A robot's button-pressing arm needs its last link, between elbow and wrist. Measure along the link from the elbow's axis; the wrist's axis is at 215 mm. The link's centre line runs 36 mm in front of the elbow's axis and meets the wrist's.

At the elbow it sits in a fork 30.2 mm wide and 28 long, from -14 to 14, with 3.5 mm radii in its corners and crossed by two M4 screws at ±7. At the wrist it holds a servo 25.8 mm wide and 20 thick, which reaches back to 184 and has M2.5 threads in both sides at 190, 5 mm either side of the middle. The wrist's moving head is 28 mm thick, bridges the link's width from 16 mm off the wrist's axis outward, and swings 100° each way from the link's line.

A 5 mm lead comes in from the -x side just past the elbow, and a thinner one leaves again before the servo. Their plugs must pass. Each opening is lined with an oval rubber grommet, 24 x 10 mm for 2 mm sheet. The finger presses with 10 N, and the elbow can give 4 N m. Keep it light; 50 a year.

The two ends nearly choose the section. A 30 x 30 mm square tube with 2 mm walls fits the fork and is 26 mm inside, so the wrist servo slides in with 0.2 mm of play and the lead runs inside too. It is stock 6063, ordered with corners rounded to 4 mm, as a sharp-cornered tube won't enter the fork. It is sawn, slotted and drilled, then powder-coated. The coat, 0.06 to 0.1 mm on each face, would use up the play in fork and bore, so the lowest 28 mm are masked and both ends plugged. Extruded tube can itself be 0.2 mm off, so each length is tried with fork and servo before it is sawn.

Strength is no issue. The full tube's section modulus is about 1,810 mm³, so 4 N m gives 2.2 MPa. At about 0.12 kg it is light enough without thinner walls, which would hold the screws less well.

The tube runs from -14 to 197 mm. The lower end is flush with the fork, and the upper leaves 4 mm to the wrist's moving head when that stands square to the link, and 1.1 mm at the ends of its swing. Two slots of 24 x 10 mm in the -x wall, at 55 and 150 mm, let the leads pass at a slant with their plugs on. Holes for fork and servo go through both side walls.

CAD program (build123d, mm):

```python
"""Forearm. z runs along it from the level of the elbow's axis, which lies at y = 36; x = y = 0 is the tube's centre line."""

from build123d import *

SIDES = (1, -1)
CLEAR = {2.5: 2.9, 3: 3.4, 4: 4.5, 5: 5.5, 6: 6.6, 8: 9}  # ISO 273 medium
FOREARM = 215
FOREARM_AHEAD = 36
FORE_W = 30
FORE_WALL = 2
FORE_SHORT = 18
YOKE_R = 14
YOKE_SCREW = 7
WRIST_CASE_SCREWS = [(5, -25), (-5, -25)]
ARM_SLOT = (24, 10)
FORE_SLOTS = (55, 150)
X = Vector(1, 0, 0)
Z = Vector(0, 0, 1)
HIGH = (Align.CENTER, Align.CENTER, Align.MAX)
CUT = Mode.SUBTRACT


def seats(out, level, points):
    """Places on the face at that level which looks toward out; the points are its other two coordinates, in the order x, y, z."""
    k = [abs(v) for v in out].index(1)
    return [Plane((*p[:k], level, *p[k:]), x_dir=X if k == 2 else Z, z_dir=out).location for p in points]


def drill(places, d, depth):
    with Locations(*places):
        Cylinder(d / 2, depth, align=HIGH, mode=CUT)


def shifted(points, *origins):
    return [(ox + x, oy + y) for ox, oy in origins for x, y in points]


def both_sides(width, points):
    return [seat for s in SIDES for seat in seats(X * s, s * width / 2, points)]


def lead_slots(width, zs):
    with BuildSketch(Plane.YZ.offset(-width / 2)) as slots:
        with Locations(*[(0, z) for z in zs]):
            SlotOverall(*ARM_SLOT, rotation=90)
    return slots.sketch


YOKE_SCREWS = [(-FOREARM_AHEAD, s * YOKE_SCREW) for s in SIDES]
FORE_R = 4

with BuildPart() as link:
    with BuildSketch(Plane.XY.offset(-YOKE_R)):
        RectangleRounded(FORE_W, FORE_W, FORE_R)
        RectangleRounded(FORE_W - 2 * FORE_WALL, FORE_W - 2 * FORE_WALL, FORE_R - FORE_WALL, mode=CUT)
    extrude(amount=FOREARM - FORE_SHORT + YOKE_R)
    drill(both_sides(FORE_W, shifted(YOKE_SCREWS, (FOREARM_AHEAD, 0))), CLEAR[4], FORE_WALL)
    drill(both_sides(FORE_W, shifted(WRIST_CASE_SCREWS, (0, FOREARM))), CLEAR[2.5], FORE_WALL)
    extrude(lead_slots(FORE_W, FORE_SLOTS), amount=FORE_WALL, mode=CUT)

result = link.part
```
